A small gearmotor tilts a crawler's camera. The first wheel that it drives has to slip if something strikes the camera, and that wheel is to be designed.

- Motor pinion: 12 teeth, module 0.5, 20°, profile shifted out by 0.3 module, 16 mm from the wheel's axis.
- The wheel turns on a round hub of 5.96 mm.
- One side rests on the hub's brass collar, 13 mm across. On the other side a disc spring, 12.5 mm across, presses with 290 N when 0.6 mm high.
- Collar and the spring's circlip are 2.8 mm apart.
- Another gear turns 0.6 mm beyond the collar's friction face and overlaps the wheel.
- It carries about 0.5 N m before it slips, seldom and slowly.
- Light grease, dry gas.
- 1,200 a year.

Sixteen millimetres between axes at module 0.5 makes 64 teeth, so the wheel has 52 and reduces 4.33 to 1. The pinion's profile is shifted out; the wheel's is shifted in by the same 0.3 module, which keeps the standard distance.

The clutch sets the width. Of the 2.8 mm between collar and circlip the spring needs 0.6 mm for its 290 N, so the wheel is 2.2 mm thick. A thicker wheel would flatten the spring further and raise the slip torque. The teeth can bear that width: 0.5 N m at 13 mm radius is 38 N.

Both sides stay flat, without hub or recess, since both are friction faces and the next gear passes close above. The 6 mm bore runs on the hub with 0.04 mm of play. Brass C360 is hobbed easily and slides on the collar with a little grease.

CAD program (CadQuery, mm):

```python
"""Slip wheel."""

import math
import cadquery as cq

FINE = 0.5
SLIP_TEETH = 52
SHIFT = 0.3
SLIP_WHEEL_W = 2.2


def polar(r, angle):
    return r * math.cos(math.radians(angle)), r * math.sin(math.radians(angle))


def flank(module, teeth, r, backlash, shift=0):
    """Half the angle that a 20 degree involute tooth takes at radius r."""
    involute = lambda a: math.tan(a) - a
    alpha, pitch = math.radians(20), module * teeth / 2
    base = pitch * math.cos(alpha)
    thick = module * (math.pi / 2 + 2 * shift * math.tan(alpha)) - backlash
    return math.degrees(thick / 2 / pitch + involute(alpha) - involute(math.acos(base / max(r, base))))


def gear(module, teeth, shift=0):
    """A spur gear's outline, with a tooth on +x."""
    pitch = module * teeth / 2
    root, tip = pitch - (1.25 - shift) * module, pitch + (1 + shift) * module
    middle = (root + tip) / 2
    half = lambda r: flank(module, teeth, r, 0.07 * module, shift)
    step = 360 / teeth
    outline = cq.Workplane("XY").moveTo(*polar(root, -half(root)))
    for k in range(teeth):
        a = k * step
        outline = (
            outline
            .threePointArc(polar(middle, a - half(middle)), polar(tip, a - half(tip)))
            .lineTo(*polar(tip, a + half(tip)))
            .threePointArc(polar(middle, a + half(middle)), polar(root, a + half(root)))
        )
        if k < teeth - 1:
            outline = outline.lineTo(*polar(root, a + step - half(root)))
    return outline.close()


teeth = SLIP_TEETH
bore = 3
shift = -SHIFT
width = SLIP_WHEEL_W

wheel = gear(FINE, teeth, shift).extrude(width)
wheel = wheel.cut(cq.Workplane("XY").circle(bore).extrude(width))

result = wheel
```
